Design the lower cover of a vacuum unit on a robot's wrist. It carries no payload. Heights are from the vacuum port, positions from the tool axis.

The frame's base rests on the cover's floor at 8.6 mm, with a 56 mm spigot passing down through it and M3 threads at (±30, ±14). The upper cover meets this one at 22.6 mm, on a softly squared outline 108.5 mm across flats and 114.5 mm across corners. Centred on that seam are an inlet 10.6 mm across (x = 16, rear) and a 2.8 mm spindle (y = -15.5, left).

A sensor front of 18.5 × 9.5 mm looks out at the front, centred 13.6 mm up. The cable's snap-in bushing needs a 10 × 9 mm hole in a flat 2 mm wall at the rear, 14.4 mm up. A 17 × 51 mm circuit board lies at 17 mm, centred on x = 38.5, with 2.9 mm tapping screws at (40, ±21.5). Exhaust air from a silencer at the left, y = 17, must get out. IP40; 1,500 a year.

Since nothing loads it, this is a cover with many openings, and moulding in PA6-GF30 forms them all at once. The mould opens downward, with slides only for the sensor window and cable hole. The seam's two holes are half-round here and need none.

The floor is 2.4 mm thick, and the walls thicken from 2.4 mm at the floor to about 3.1 mm at the seam. A lip inside the seam rises to 24.4 mm and covers the joint; it is interrupted at the inlet and spindle. The window is 19 × 10 mm, which leaves the sensor 0.25 mm all round, and two ribs inside guide it.

The exhaust leaves by ten floor slots, 8 × 0.85 mm, beside the base. Together they open 66 mm², yet a 1 mm wire cannot enter. Two pillars of 6.4 mm with 2.45 mm pilot holes carry the board, and a rib between them supports it near the middle plugs. The rear wall has a flat recess, open downward, for the bushing's head.

The part in build123d (millimetres):

```python
"""Lower shell."""

import math
from build123d import *

ROOF_Z = 48.5
SEAM_Z = 22.6
BOTTOM_Z = 6.2  # underside of the lower shell
WALL = 2.4
FLOOR_Z = BOTTOM_Z + WALL
DRAFT, BORE_DRAFT = 1, 0.55
ROOT_R = 0.6  # at the feet of bosses and ribs
SEAM_SIZE, ROOF_SIZE, BOTTOM_SIZE = (54.25, 57.25), (50.5, 50.5), (51.75, 54.75)
BOTTOM_R = 3.5
SEAM_GAP = 0.5
LOWER_RIM_Z = SEAM_Z - SEAM_GAP / 2
LIP_OUT = 1.8
LIP_IN = 3
LIP_Z = SEAM_Z + 1.8
WINDOW_W, WINDOW_H, WINDOW_R = 19, 10, 0.8
WINDOW_Z = FLOOR_Z + WINDOW_H / 2
WINDOW_BOSS_W, WINDOW_BOSS_H, WINDOW_BOSS_Y, WINDOW_BOSS_R, WINDOW_BOSS_FLARE = 22.2, 12.6, -53.1, 1.5, 18
WINDOW_BLEND_R = 1.5
WINDOW_SILL = 0.7  # the sill runs out to an edge; it keeps a land
RIB_T, SENSOR_RIB_Y, SENSOR_RIB_L, SENSOR_RIB_H = 1.4, -45, 5, 7
FLOOR_SCREWS = [(sx * 30, sy * 14) for sx in (-1, 1) for sy in (-1, 1)]
VENT_AT, VENT_L, VENT_W, VENT_PITCH, VENTS = (-39.5, 11), 8, 0.85, 2.6, 10  # exhaust slots that keep out a 1 mm wire (IP40)
CABLE_Z = 14.4
PANEL_Y, PANEL_T, PANEL_W = 51, 2, 14  # flat seat of the strain relief
INLET_HOLE_D, THROTTLE_HOLE_D = 11.4, 3.6  # both in the seam
SPIGOT_D = 56
SPIGOT_PLAY = 0.2
M3_CLEAR = 3.4
SHELL_HEAD_D = 5.5
SHELL_HEAD_RIM = 0.4
GALLERY_X = 16
THROTTLE_Y = -15.5
INLET_MOUTH_Y = 43
BUSH_HOLE_D = 10
BUSH_FLATS = 9
BUSH_HEAD_D = 13
BOARD_X = 38.5
BOARD_Z = 17
BOARD_HOLES = [(1.5, -21.5), (1.5, 21.5)]
BOARD_BOSS_D = 6.4
BOARD_PILOT_D = 2.45
UP = (Align.CENTER, Align.CENTER, Align.MIN)


def tan(degrees):
    return math.tan(math.radians(degrees))


def turned(profile, plane=Plane.XY):
    """A body of revolution about the plane's normal, from its outline as (radius, height)."""
    with BuildPart() as body:
        with BuildSketch(Plane(plane.origin, plane.x_dir, -plane.y_dir)):
            Polygon(*profile, align=None)
        revolve(axis=Axis(plane.origin, plane.z_dir))
    return body.part


def rod(steps, plane=Plane.XY):
    """A solid body of revolution through (diameter, height) steps."""
    return turned([(0, steps[0][1]), *[(d / 2, z) for d, z in steps if d], (0, steps[-1][1])], plane)


def oval(size, z, inset=0.0):
    """The housing's softly squared outline."""
    mean, swell = (size[0] + size[1]) / 2 - inset, (size[1] - size[0]) / 2
    angles = [math.radians(45 + 7.5 * k) for k in range(25)]
    points = [Vector(math.cos(a), math.sin(a)) * (mean - swell * math.cos(4 * a)) + Vector(0, 0, z) for a in angles]
    step = (mean + swell) * math.radians(7.5) * Vector(-1, 1).normalized()
    half = Edge.make_spline(points, tangents=[step, -step], parameters=list(range(25)), scale=False)
    return Face(Wire([half, half.rotate(Axis.Z, 180)]))


def size_at(z):
    end_size, end_z = (ROOF_SIZE, ROOF_Z) if z > SEAM_Z else (BOTTOM_SIZE, BOTTOM_Z)
    return [s + (e - s) * (z - SEAM_Z) / (end_z - SEAM_Z) for s, e in zip(SEAM_SIZE, end_size)]


def hull(rim, end, radius=0.0):
    """A bowl from its rim to its closed end, whose edge is rounded."""
    with BuildPart() as bowl:
        loft([rim, end], ruled=True)
        if radius:
            fillet(bowl.faces().filter_by(GeomType.PLANE).sort_by_distance(end.center())[0].edges(), radius)
    return bowl.part


def lower_hull(inset=0.0):
    floor_z = BOTTOM_Z + inset
    rim = oval(SEAM_SIZE, LIP_Z + 1, inset * (LIP_IN - 0.1) / WALL) if inset else oval(size_at(LOWER_RIM_Z), LOWER_RIM_Z)
    return hull(rim, oval(size_at(floor_z), floor_z, inset), BOTTOM_R - inset)


def seam_holes():
    """The air inlet's hole and the one through which the throttle is set; half of each lies in either shell."""
    return [rod([(INLET_HOLE_D, 0), (INLET_HOLE_D, 40)], Plane((GALLERY_X, INLET_MOUTH_Y, SEAM_Z), z_dir=(0, 1, 0))),
            rod([(THROTTLE_HOLE_D, 0), (THROTTLE_HOLE_D, 40)], Plane((-INLET_MOUTH_Y, THROTTLE_Y, SEAM_Z), z_dir=(-1, 0, 0)))]


def shell_screw_seat(sunk, recess_d, recess_depth):
    """Recess, countersink and clearance hole for a shell screw whose head starts at z = `sunk`."""
    cone = sunk + SHELL_HEAD_RIM + SHELL_HEAD_D / 2
    return [(recess_d, 0), (recess_d, recess_depth), (2 * (cone - recess_depth), recess_depth), (M3_CLEAR, cone - M3_CLEAR / 2), (M3_CLEAR, 6)]


def window():
    with BuildPart() as opening:
        with BuildSketch(Plane((0, SENSOR_RIB_Y - SENSOR_RIB_L / 2, WINDOW_Z), (1, 0, 0), (0, -1, 0))):
            RectangleRounded(WINDOW_W, WINDOW_H, WINDOW_R)
        extrude(amount=25, taper=-BORE_DRAFT)
    return opening.part


def cable_hole():
    with BuildPart() as opening:
        with BuildSketch(Plane((0, PANEL_Y - PANEL_T - 0.5, CABLE_Z), (-1, 0, 0), (0, 1, 0))):
            Circle(BUSH_HOLE_D / 2)
            Rectangle(2 * BUSH_HOLE_D, BUSH_FLATS, mode=Mode.INTERSECT)
        extrude(amount=25)
    return opening.part


def cable_recess():
    """The flat on which the strain relief seats; it is open downward."""
    with BuildPart() as recess:
        with BuildSketch(Plane.XY.offset(-10)):
            with Locations((0, PANEL_Y + 10 - (CABLE_Z + 10) * tan(BORE_DRAFT) / 2)):
                RectangleRounded(PANEL_W + 0.6, 20 + (CABLE_Z + 10) * tan(BORE_DRAFT), 0.6)
        extrude(amount=10 + CABLE_Z + BUSH_HEAD_D / 2 - 0.5, taper=BORE_DRAFT)
    return recess.part


with BuildPart() as boss:  # flat face round the window
    with BuildSketch(Plane((0, WINDOW_BOSS_Y, FLOOR_Z - WINDOW_SILL), (1, 0, 0), (0, -1, -tan(BORE_DRAFT)))):
        RectangleRounded(WINDOW_BOSS_W, WINDOW_BOSS_H, WINDOW_BOSS_R, align=(Align.CENTER, Align.MIN))
    extrude(amount=-4.4, taper=-WINDOW_BOSS_FLARE)
    fillet(boss.faces().sort_by(Axis.Y)[0].edges(), 0.5)
with BuildPart() as inside:
    with BuildSketch(Plane.XY.offset(BOTTOM_Z)):
        with Locations((0, PANEL_Y - PANEL_T + 5)):
            RectangleRounded(PANEL_W + 2 * PANEL_T, 10, 1)
    extrude(amount=LOWER_RIM_Z - BOTTOM_Z, taper=BORE_DRAFT)
    with BuildSketch(Plane.XY.offset(BOARD_Z)):
        with Locations(*[(BOARD_X + x, y) for x, y in BOARD_HOLES]):
            Circle(BOARD_BOSS_D / 2)
    extrude(amount=BOTTOM_Z - BOARD_Z, taper=-DRAFT)
    with BuildSketch(Plane.XY.offset(BOARD_Z)):  # rib under the board, beside the plugs
        with Locations((BOARD_X + 1, 0)):
            SlotOverall(12, RIB_T, rotation=90)
    extrude(amount=BOTTOM_Z - BOARD_Z, taper=-BORE_DRAFT)
    with BuildSketch(Plane.XY.offset(FLOOR_Z + SENSOR_RIB_H)):  # ribs that guide the sensor
        with GridLocations(WINDOW_W + RIB_T + 0.2, 0, 2, 1), Locations((0, SENSOR_RIB_Y)):
            SlotOverall(SENSOR_RIB_L, RIB_T, rotation=90)
    extrude(amount=-SENSOR_RIB_H - WALL, taper=-BORE_DRAFT)
with BuildPart() as room:
    add(lower_hull(WALL))
    add(inside.part, mode=Mode.SUBTRACT)
    fillet([edge for foot in room.faces().filter_by(GeomType.PLANE).sort_by(Axis.Z)[0].inner_wires() for edge in foot.edges()], ROOT_R)
with BuildPart() as shell:
    add(lower_hull())
    add(boss.part)
    fillet(shell.edges(Select.NEW), WINDOW_BLEND_R)
    extrude(oval(SEAM_SIZE, LIP_Z, LIP_OUT), 3, dir=(0, 0, -1))
    add(room.part, mode=Mode.SUBTRACT)
    add([window(), cable_hole(), cable_recess(), *seam_holes()], mode=Mode.SUBTRACT)
    with Locations((GALLERY_X, PANEL_Y, SEAM_Z)):  # the lip stops at both holes in the seam
        Box(INLET_HOLE_D, 16, 3, align=UP, mode=Mode.SUBTRACT)
    with Locations((-PANEL_Y, THROTTLE_Y, SEAM_Z)):
        Box(16, THROTTLE_HOLE_D, 3, align=UP, mode=Mode.SUBTRACT)
    with BuildSketch(Plane.XY.offset(BOTTOM_Z)):
        Circle(SPIGOT_D / 2 + SPIGOT_PLAY)
        with Locations(VENT_AT), GridLocations(0, VENT_PITCH, 1, VENTS):
            SlotOverall(VENT_L, VENT_W)
    extrude(amount=WALL, mode=Mode.SUBTRACT)
    with Locations(*[(x, y, BOTTOM_Z) for x, y in FLOOR_SCREWS]):
        add(rod(shell_screw_seat(0, SHELL_HEAD_D + 0.3, SHELL_HEAD_RIM)), mode=Mode.SUBTRACT)
    with Locations(*[(BOARD_X + x, y, BOARD_Z) for x, y in BOARD_HOLES]):
        add(rod([(BOARD_PILOT_D + 0.6, 0), (BOARD_PILOT_D, -0.6), (BOARD_PILOT_D, FLOOR_Z - BOARD_Z - 0.4)]), mode=Mode.SUBTRACT)

result = shell.part
```
